- Takes torque from a driving shaft at 3,000 rpm and passes it to three planets, whose carrier turns at 600 rpm the same way.
- The three planets must share the load despite small errors in pin position.
- Datum: the floor of the carrier's 14 mm bore. The driving shaft's end lies at 19 mm.
- Planets: 27 teeth, module 0.6, 20°, on a 13.5 mm orbit, from 1.5 to 13.5 mm.
- Driving shaft: an 18-tooth socket of the same module, with 0.015 mm of play, toothed from 19 to 23 mm. Behind that it is 12.8 mm across, with its floor at 28 mm.
- Torque: 10 Nm in an emergency stop, either way.
- Sealed in with grease for 10,000 h, in any position.
- One per gearbox, 1,500 a year.

A sun held in bearings would load the planets unevenly, so this one has none. Its 18 teeth simply run on into the driving shaft's socket. The play there and the short toothed length let it shift and tilt until the three planets centre it.

The teeth are 26 mm long and alike throughout, so one hobbing pass makes gear and coupling. Spread evenly over the 18 teeth in the socket, the torque gives 10,000/(5.4 x 18) = 103 N each, against 617 N at each planet. The core under the teeth is 9.3 mm and sees 16 x 10,000/(π x 9.3³) = 63 MPa of shear.

A 4 mm pip, 0.8 mm high, stands on each end. The pips keep the teeth off both floors and make the sun 27.6 mm long, which leaves 0.4 mm of end play in the 28 mm space. The tooth ends are chamfered 1 mm to lead into planets and socket.

Each tooth meets a planet 3 x 2,400 = 7,200 times a minute, so it needs a hard surface. 31CrMoV9 is hobbed tempered, then nitrided; without a quench the teeth keep their form.

CAD program (CadQuery, mm):

```python
"""Sun gear. The origin is the middle of its length, 14 mm from the floor of the carrier's bore when the end play is shared equally."""

from math import acos, cos, degrees, pi, radians, sin, tan
import cadquery as cq

MODULE, PRESSURE_ANGLE = 0.6, 20
SUN_TEETH = 18
SUN_L = 26
SUN_LEAD = 1
PIP_D, PIP_H = 4, 0.8  # at each end; they keep the teeth off the floors of carrier and socket


def tooth(teeth, root, tip, backlash=0):
    """Five points up each involute flank of the tooth on +x, as (radius, degrees)."""
    base = MODULE * teeth / 2 * cos(radians(PRESSURE_ANGLE))
    involute = lambda r: tan(acos(min(base / r, 1))) - acos(min(base / r, 1))
    half = (pi / 2 - backlash / MODULE) / teeth + involute(MODULE * teeth / 2)
    start = max(base, root + 0.1)
    radii = [root] + [start + (tip - start) * k / 4 for k in range(5)]
    return [(r, degrees(half - involute(r))) for r in radii]


def polar(r, angle):
    return r * cos(radians(angle)), r * sin(radians(angle))


def spur_outline(teeth, flank, crest=0):
    """With a crest, each tooth ends in an arc of that height."""
    (root, root_half), tip = flank[0], flank[-1][0]
    pitch = 360 / teeth
    outline = cq.Workplane("XY").moveTo(*polar(root, -root_half))
    for k in range(teeth):
        rise, fall = ([polar(r, pitch * k + side * half) for r, half in flank] for side in (-1, 1))
        outline = (
            outline.lineTo(*rise[1])
            .spline(rise[2:], includeCurrent=True)
            .threePointArc(polar(tip + crest, pitch * k), fall[-1])
            .spline(fall[-2:0:-1], includeCurrent=True)
            .lineTo(*fall[0])
            .threePointArc(polar(root, pitch * (k + 0.5)), polar(root, pitch * (k + 1) - root_half))
        )
    return outline.close()


def spur_gear(teeth, width, lead, backlash=0):
    """The teeth are chamfered at both ends, to slide into mesh."""
    root, tip, over = MODULE * (teeth / 2 - 1.25), MODULE * (teeth / 2 + 1), 0.1
    blank = cq.Workplane("XY").cylinder(width, tip + over).edges("%CIRCLE").chamfer(lead + over)
    return blank.intersect(spur_outline(teeth, tooth(teeth, root, tip, backlash)).extrude(width, both=True))


sun = spur_gear(SUN_TEETH, SUN_L, SUN_LEAD).union(
    cq.Workplane("XY").cylinder(SUN_L + 2 * PIP_H, PIP_D / 2)
)

result = sun
```
